A motor's power lead, 7.5 mm thick, passes through a rubber bush in a plastic nozzle. Your part squeezes that bush until it grips the jacket and keeps out hose spray. We use 50,000 a year.

Datum: the nozzle's mouth. The nozzle is 16 mm across and has an M12 x 1 thread, 7 mm deep. Below it the bore is 11 mm and ends in a seat 12.2 mm down. The bush stands on that seat; it is 11 mm outside, 6 mm long when free, and must be pressed to 5.2 mm. Rubber varies and settles, so the part must still have travel left when tight, to be taken up later.

It is tightened by hand tool during assembly and again by service, with the lead already through it. The nozzle stands close above the housing, so a spanner can't always swing round it. The housing below runs at up to 100 °C.

The part is a hollow screw in glass-filled nylon, the kind of plastic that stands 100 °C and costs little once moulded. Its M12 x 1 thread is cut after moulding.

The thread ends at 6.5 mm, and a plain nose 1.5 mm long and 10.7 mm across goes on from there. The nose slips into the 11 mm bore and presses the bush below the nozzle's thread. With the bush at 5.2 mm the tip is 7 mm down, so 1 mm stays open under the head for later tightening.

The hole is 7.7 mm at the head, 0.1 mm a side round the jacket, and widens slightly inward for release from the mould. About 1.4 mm of wall is left at the nose to push on the rubber.

The head is an octagon, 14.4 mm across flats, and stays within the nozzle's 16 mm. Eight small holes in its face take a pin spanner from the front where an open one has no room.

The model, in CadQuery:

```python
"""Power gland."""

import math

import cadquery as cq

MOULD_DRAFT = 1
POWER_GLAND = dict(lead=7.5, thread=12, flats=14.4, circle=11, pin=1.4)
GLAND_HEAD = 3.2
GLAND_STEM = 6.5
GLAND_RELIEF = 2
GLAND_RELIEF_DEPTH = 0.65
GLAND_NOSE = 1.5


def half_section(*corners):
    """A solid from corners (radius, z), revolved about Z."""
    return cq.Workplane("XZ").polyline(corners).close().revolve(360, (0, 0, 0), (0, 1, 0))


def octagon(flats):
    """Corners of an octagon with flats square to X and Y."""
    corner = flats / 2 / math.cos(math.radians(22.5))
    angles = [math.radians(22.5 + 45 * i) for i in range(8)]
    return [(corner * math.cos(a), corner * math.sin(a)) for a in angles]


def gland_moulding(gland):
    """Hollow screw that squeezes a bush onto its lead; z = 0 is the underside of its head."""
    head = (
        cq.Workplane("XY")
        .polyline(octagon(gland["flats"]))
        .close()
        .extrude(GLAND_HEAD, taper=2)
        .faces(">Z")
        .edges()
        .chamfer(0.3)
    )
    r, tip = gland["thread"] / 2, -GLAND_STEM - GLAND_NOSE
    stem = half_section(
        (0, 0), (r, 0), (r, 0.6 - GLAND_STEM), (r - 0.6, -GLAND_STEM), (r - 0.65, tip), (0, tip)
    )
    bore = gland["lead"] / 2 + 0.1
    mouth = bore + (GLAND_HEAD - tip) * math.tan(math.radians(MOULD_DRAFT / 2))
    return (
        head.union(stem)
        .cut(half_section((0, GLAND_HEAD), (bore, GLAND_HEAD), (mouth, tip), (0, tip)))
        .faces(">Z")
        .workplane(origin=(0, 0, GLAND_HEAD))
        .polarArray(gland["circle"] / 2, 22.5, 360, 8)
        .hole(gland["pin"], 1.8)
    )


def ring(inside, outside, height):
    return cq.Workplane("XY").circle(outside / 2).circle(inside / 2).extrude(height)


gland = POWER_GLAND

relief = ring(gland["thread"] - 2 * GLAND_RELIEF_DEPTH, gland["flats"], GLAND_RELIEF)
result = gland_moulding(gland).cut(relief.translate((0, 0, -GLAND_RELIEF)))
```
